Two flat decks of a small drone, each 2 mm thick, must be held 18 mm apart at nose and tail. Design the post that does this. There are four per craft, so 4,000 a year.

An M2 x 6 screw comes through the deck at each end. Both screws are undone for repairs, so the threads must last. Soft mounts slide over the two tail posts; their bores will be made to suit your diameter, up to 4 mm, and they need a smooth outside.

The battery sits on the upper deck. In a hard landing it presses with 21 N, and I would like one post to be able to take all of that. Mass counts on this craft. It flies outdoors in dry weather.

Drawn 6061-T6 bar of 3.2 mm already has the smooth outside that the mounts slide over, so the post is just sawn a little long, faced to 18 mm, drilled and tapped. A 0.15 mm chamfer at each end helps the mounts on.

Each screw reaches 4 mm into the post, twice its diameter, which suits an aluminium thread that is undone again and again. The full thread is 5.6 mm deep and the drilled core 6.8 mm, so the screw never bottoms. Between the two cores 4.4 mm stays solid.

Round the thread the wall is (3.2 - 2) / 2 = 0.6 mm. Its area is 4.9 mm², so 21 N on one post gives 4.3 MPa. Steel would weigh nearly three times as much for strength that isn't needed. Anodising protects the surface.

The part in CadQuery (millimetres):

```python
"""Long standoff."""

import cadquery as cq

BAY_H = 18                                  # clear height between the plates
M2 = 2
M2_PITCH = 0.4
M2_CORE = 1.6
POST_D, POST_THREAD = 3.2, 5.6
length = BAY_H

post = cq.Workplane("XY").circle(POST_D / 2).extrude(length).edges("%CIRCLE").chamfer(0.15)
for face in (">Z", "<Z"):
    post = (
        post.faces(face)
        .workplane()
        .cboreHole(M2_CORE, M2, POST_THREAD, depth=POST_THREAD + 3 * M2_PITCH)
    )

result = post
```
